- Upper deck of a camera quadcopter's body. It ties the body's posts to the camera cage and carries the radios and their hood.
- Datum: centre line, at the middle of the four rotors; x to the left, y to the rear, in mm.
- Six posts below, M3 from above: x ±13.5, y -122, -16 and 78.
- Cage sides below, M2.5 from above: x ±13.75, y -164 and -153.
- Video transmitter on top, 18 g, M2 from below: x ±10, y -100 and -80.
- Receiver on top, 13 x 22, taped at y -149.
- Hood: pressed-in M3 posts in 4.2 mm holes, x ±13, y -113 and -25.
- Leads pass through near y -122, and between y -62 and -40, within x ±7.
- Room: hood walls at x ±18.3, camera lens up to y -178, antenna washer from y 88.
- Outdoors, with knocks on the cage. 5,000 a year.

Everything that meets this deck is flat, so a flat plate without bends does the job. I rout it from 2.5 mm 6061 sheet, which anodises well for outdoor use.

The outline is a plain strip of 35 x 254 mm. It ends 8 mm behind the lens and 4 mm ahead of the antenna's washer, and leaves 0.8 mm to the hood on each side.

Four windows lie on the centre line. The front one, 14 x 18 mm, and the next, 20 x 34 mm, let the leads through. The two behind them carry nothing and save about 9 g. Beside the 20 mm windows, rails of 7.5 mm remain, and the posts at y -16 and -25 stand in a solid bridge between two windows. All corners have a 3 mm radius, so a 5 mm cutter runs round them.

Post, cage and transmitter holes are clearance holes of 3.2, 2.7 and 2.2 mm. The four for the hood's posts are 4.2 mm, for pressing in. Their centres lie only 4.5 mm from the long edges, 1.5 mm less than the 6 mm usual for M3 clinch posts, so an unbacked edge would bulge and the posts would hold less well. A wider plate doesn't fit: 6 mm would put its edges at x ±19, and the hood's walls stand at ±18.3. I therefore have the posts pressed in with the plate lying in a close-fitting steel nest, which backs both long edges beside them.

The part in OpenSCAD (millimetres):

```openscad
// Top plate.

$fn = 96;
eps = 0.01;

PLATE_T = 2.5;
M2_CLEAR = 2.2;
M25_CLEAR = 2.7;
M3_CLEAR = 3.2;
CORNER_R = 3;
TOP_X = 17.5;
TOP_FRONT = -170;
TOP_REAR = 84;
STANDOFF_X = 13.5;
STANDOFF_YS = [-122, -16, 78];
PRESS_NUT_HOLE = 4.2;
VTX_Y = -90;
VTX_PITCH = 20;
TOP_WINDOWS = [[-121, 14, 18], [-52, 20, 34], [8, 20, 26], [48, 20, 38]];  // y, width, length
CAMERA_W = 19;
WASHER_T = 2;
CHEEK_T = 4.5;
CHEEK_X = CAMERA_W / 2 + WASHER_T;
CHEEK_TOP_YS = [-164, -153];
WELL_X = 13;  // near the long edges, which a nest backs while the posts are pressed in
WELL_YS = [-113, -25];

// A rectangle centred on the middle plane, with rounded corners.
module rounded(width, length, radius) {
    offset(r = radius)
        square([width - 2 * radius, length - 2 * radius], center = true);
}

module windows(rows) {
    for (row = rows)
        translate([0, row[0]])
            rounded(row[1], row[2], CORNER_R);
}

// Through holes at each y, on both sides of the middle plane.
module holes(x, ys, clear) {
    for (side = [1, -1], y = ys)
        translate([side * x, y, -eps])
            cylinder(d = clear, h = PLATE_T + 2 * eps);
}

difference() {
    linear_extrude(PLATE_T)
        difference() {
            translate([0, (TOP_FRONT + TOP_REAR) / 2])
                rounded(2 * TOP_X, TOP_REAR - TOP_FRONT, CORNER_R);
            windows(TOP_WINDOWS);
        }
    holes(STANDOFF_X, STANDOFF_YS, M3_CLEAR);
    holes(CHEEK_X + CHEEK_T / 2, CHEEK_TOP_YS, M25_CLEAR);
    holes(VTX_PITCH / 2, [VTX_Y - VTX_PITCH / 2, VTX_Y + VTX_PITCH / 2], M2_CLEAR);
    holes(WELL_X, WELL_YS, PRESS_NUT_HOLE);
}
```
